Our cleaning drone stands on two level runners, one on each side, and this is the runner. Measure from its middle. Two plastic clamps with a 25.1 mm round bore, each 42 mm long, grip it at 64 mm either side; the legs rise from them. Rubber caps for 25 mm round stock push on to the ends and are what touches the ground.

For a steady stand the runner should be at least 500 mm long, and the van bay allows 650. In a bad landing the whole laden weight, 280 N, may come down on one end. It gets wet, muddy and scraped. Every gram is lifted on each flight. Needed: 80 a year.

The clamps and caps already ask for a round 25 mm section, so a length of drawn tube does the whole job. I choose 6061-T6 aluminium: light, stiff and easily anodised against wet and mud.

The length is 562 mm, inside the 500 to 650 mm asked for. The end then stands 196 mm out from the edge of its clamp. With 280 N there the moment is 55 N m, and a 1.5 mm wall gives 55,000 / 614 = 89 MPa, about a third of yield. That leaves something for a landing harder than the weight alone.

There are no holes. The clamps hold by friction and can be set anywhere along the tube, and a hole at a clamp's edge would weaken the section that works hardest. So the part is sawn, deburred and anodised.

CAD program (build123d, mm):

```python
"""Skid. Its axis is z and one end lies at z = 0, so the middle, from which the brief measures, is at z = 281."""

from build123d import *

SKID_D = 25
SKID_WALL = 1.5
SKID_L = 562


def turned(outside, inside=None):
    """A piece of revolution about z, from its outside and its bore as (radius, z), both from the bottom up."""
    inside = inside or [(0, outside[0][1]), (0, outside[-1][1])]
    with BuildPart() as piece:
        with BuildSketch(Plane.XZ):
            Polygon(*outside, *inside[::-1], align=None)
        revolve(axis=Axis.Z)
    return piece.part


bore = SKID_D - 2 * SKID_WALL
outside = SKID_D
length = SKID_L

result = turned([(outside / 2, 0), (outside / 2, length)], [(bore / 2, 0), (bore / 2, length)])
```
